Each finger of a robot gripper swings on a pair of these parts, one at the front and one at the back. All positions are from the fixed pivot pin, 3 mm thick, on which the part turns. The finger's 4 mm pin is 56.2 mm away. A drive pin, 3 mm thick, lies 10 mm from the pivot, 132° round from the line to the finger, and pushes with up to 175 N on each part; both of these pins must sit fast in it. Along the pivot there is 2.7 mm of room. In the same layer a parallel link, up to 4.2 mm in half-width, comes within 10.6 mm, centre line to centre line. The gripper opens and shuts all day indoors; 12,000 parts a year.

This is a flat bell crank, and at this number it pays to blank it from 2.5 mm sheet, which leaves 0.2 mm of side play. The drive pin can put 175 N × 10 mm = 1.75 N m into it. The long arm tapers from 6.4 to 4.6 mm in width, as the bending falls off toward the finger. Next to the pivot's eye that means about 98 MPa, well within 6061-T6. The short arm is 7 mm wide.

The eyes at pivot and finger are 5 mm in radius. With the neighbour's 4.2 mm that makes 9.2 mm, so the two links pass within their 10.6 mm.

Blanked holes would be too rough for pins, so all three are reamed: 3.05 mm to turn on the pivot, 2.98 and 3.98 mm to grip the other two. Being flat, the same part serves front and back. It is anodised against wear.

The model, in build123d:

```python
"""Outer link."""

import math
from build123d import *

def sin(angle):
    return math.sin(math.radians(angle))


def cos(angle):
    return math.cos(math.radians(angle))


def polar(radius, angle):
    return radius * cos(angle), radius * sin(angle)


PIN_GRIP = 0.02
LINK = 56.2
LINK_PLATE = 2.5
BASE_PIN = 3
TIP_PIN = 4
LEVER, LEVER_ANGLE = 10, -132  # the outer link's inner arm


def drilled(mouths, d, depth):
    """Holes that run in from each plane, against its normal."""
    with Locations(*[mouth.location for mouth in mouths]):
        Cylinder(d / 2, depth, align=(Align.CENTER, Align.CENTER, Align.MAX), mode=Mode.SUBTRACT)


def link_holes(outer):
    return [(0, 0, BASE_PIN + 0.05), (LINK, 0, TIP_PIN - PIN_GRIP)] + [(*polar(LEVER, LEVER_ANGLE), BASE_PIN - PIN_GRIP)] * outer


outer = True

with BuildPart() as plate:
    with BuildSketch() as shape:
        Polygon((0, -3.2), (LINK, -2.3), (LINK, 2.3), (0, 3.2), align=None)
        Circle(5 if outer else 4)
        with Locations((LINK, 0)):
            Circle(5 if outer else 4.2)
        if outer:
            SlotCenterPoint(polar(LEVER / 2, LEVER_ANGLE), polar(LEVER, LEVER_ANGLE), 7)
        fillet([v for v in shape.vertices() if v.X > -5 and abs(v.Y) < 5], 1.5)
    extrude(amount=LINK_PLATE)
    for x, y, d in link_holes(outer):
        drilled([Plane((x, y, LINK_PLATE))], d, LINK_PLATE)

result = plate.part
```
